Small planetary stages drive the tracks of a window cleaning robot; please design their planet gear. Take the carrier disc's face as z = 0.

The gear turns on an acetal pin, 3.6 mm at the disc and tapering to 3.46 mm at z = 6.9. A flat web above leaves 7.1 mm of height. The pin stands 6.75 mm from the sun's axis. The sun has 12 teeth with a profile shift of +0.15, and the fixed ring 42 teeth. Both are acetal, module 0.5, with 20 degree teeth. The ring's teeth keep their full height up to z = 6.1. The planet needs 15 teeth.

Each mesh carries 12 N in normal work and 31 N when the motor stalls. The gear turns at 93 rpm on its pin, in grease, inside a closed case. It is dropped into the ring from above, by hand. Six go into each robot, so we need 300,000 a year.

Sun, ring and pin are all acetal. PA66 against it wears better than acetal on itself, and at 300,000 a year the gear is moulded to size.

A profile shift of -0.15 balances the sun's and keeps the 6.75 mm centre distance. The teeth are 6.7 mm long, which leaves 0.4 mm of end play in all. With 5.4 mm in full mesh and a form factor of 0.25, the root stress is 12 / (5.4 x 0.5 x 0.25) = 18 MPa. At stall it is 46 MPa, about all that damp PA6 stands, so stalls must be short.

That form factor counts on rounded tooth roots. A tooth with sharp ones is only 0.645 mm thick there. With 11 N across it near the tip, 1.03 mm higher, such a root sees 6 x 11 x 1.03 / (5.4 x 0.645²) = 30 MPa in work and 78 MPa at stall, which is more than damp PA6 stands. So the roots have a radius of 0.3 mm, which clears the sun's tips. The weakest section is then 0.709 mm thick and lies 0.87 mm below the load, so it sees 6 x 11 x 0.87 / (5.4 x 0.709²) = 21 MPa in work and 55 MPa at stall. That is still too much for damp PA6, so the gear is moulded in PA66, which runs as well on acetal and stands about 55 MPa when damp. That leaves nothing over at stall, so stalls must still be short.

The bore tapers like the pin and keeps 0.2 mm of play along its length. Between bore and tooth roots 1.15 mm remains. The lower tooth ends are bevelled to find the ring. A recess 0.4 mm deep in the upper face keeps the gate's stub off the web.

The part in build123d (millimetres):

```python
"""Planet gear, moulded in PA66. The carrier disc's face lies at z = 15.3 here."""

import math
from build123d import *

WALL = 2
DRAFT = 0.6
LEAD_IN = 0.3
MODULE = 0.5
PLANET = 15
SHIFT = 0.15
BACKLASH = 0.1
ROOT_RADIUS = 0.3  # sharp tooth roots would not stand a stall
PLANET_PIN = 3.6
GATE_RECESS = (5.4, 0.4)  # in the gears' faces: keeps the gates' stubs below them
SHELL_IN = 11
SHELL_OUT = SHELL_IN + WALL
DISC_Z = (SHELL_OUT + 0.1, SHELL_OUT + 2.3)
RING_TOP = 22


def polar(radius, degrees, centre=(0, 0)):
    return centre[0] + radius * math.cos(math.radians(degrees)), centre[1] + radius * math.sin(math.radians(degrees))


def discs(diameter, at=((0, 0),)):
    with BuildSketch() as sketch:
        with Locations(*at):
            Circle(diameter / 2)
    return sketch.sketch


def polygon(points, radius=0, grow=0):
    with BuildSketch() as sketch:
        Polygon(*points, align=None)
        if grow:
            offset(amount=grow, kind=Kind.INTERSECTION)
        if radius:
            fillet(sketch.vertices(), radius)
    return sketch.sketch


def prism(sketch, z0, z1, taper=0, mode=Mode.ADD, plane=Plane.XY):
    """Extrudes a sketch from z0 to z1; a taper narrows it toward z1."""
    start, way = plane.offset(z0), plane.z_dir * math.copysign(1, z1 - z0)
    solids = [Solid.extrude(start * face, way * abs(z1 - z0)) for face in sketch.faces()]
    if taper:
        solids = [s.draft([f for f in s.faces() if abs(f.normal_at().dot(way)) < 0.01], Plane(start.origin, z_dir=way), taper) for s in solids]
    return add(solids, mode=mode)


def cut(sketch, z0, z1, taper=0, plane=Plane.XY):
    return prism(sketch, z0, z1, taper, Mode.SUBTRACT, plane)


def turned(points, at=Plane.XY, mode=Mode.ADD):
    """Revolves an outline of (radius, height) about the z axis of a plane."""
    section = Plane(at.origin, at.x_dir, -at.y_dir)
    return revolve([section * face for face in polygon(points).faces()], Axis(at.origin, at.z_dir), mode=mode)


def gear(teeth, shift=0, tip=1, root=1.25, play=BACKLASH / 2, bore=0):
    """Involute teeth of 20 degrees, one of them on +x."""
    pitch, angle = MODULE * teeth / 2, math.radians(20)
    base, outer, inner = pitch * math.cos(angle), pitch + MODULE * (tip + shift), pitch - MODULE * (root - shift)
    start = max(base, inner)

    def half(r):
        roll = math.acos(base / max(r, base))
        return math.degrees((math.pi / 2 + 2 * shift * math.tan(angle) - play / MODULE) / teeth + math.tan(angle) - angle - math.tan(roll) + roll)

    with BuildLine() as tooth:
        for side in (-1, 1):
            ThreePointArc(*[polar(r, side * half(r)) for r in (start, (start + outer) / 2, outer)])
            if inner < start:
                Line(*[polar(r, side * half(start)) for r in (inner, start)])
        Line(polar(outer, -half(outer)), polar(outer, half(outer)))
        Line(polar(inner, half(start)), polar(inner, 360 / teeth - half(start)))
    with BuildSketch() as wheel:
        make_face([edge.rotate(Axis.Z, 360 * k / teeth) for k in range(teeth) for edge in tooth.edges()])
        fillet([v for v in wheel.vertices() if math.hypot(v.X, v.Y) < inner + 0.01], ROOT_RADIUS)
        if bore:
            Circle(bore / 2, mode=Mode.SUBTRACT)
    return wheel.sketch


def tooth_ends(teeth, shift, z):
    """Bevels the lower ends of a gear's teeth, so that they find their way into mesh."""
    root, tip = MODULE * (teeth / 2 + shift - 1), MODULE * (teeth / 2 + shift + 1) + 0.1
    turned([(root, z), (tip, z), (tip, z + 2 * LEAD_IN)], mode=Mode.SUBTRACT)


low, high = DISC_Z[1] + 0.1, RING_TOP + 0.1
with BuildPart() as planet:
    prism(gear(PLANET, -SHIFT), low, high)
    tooth_ends(PLANET, -SHIFT, low)
    cut(discs(PLANET_PIN + 0.2), low, high, DRAFT)
    cut(discs(GATE_RECESS[0]), high, high - GATE_RECESS[1])

result = planet.part
```
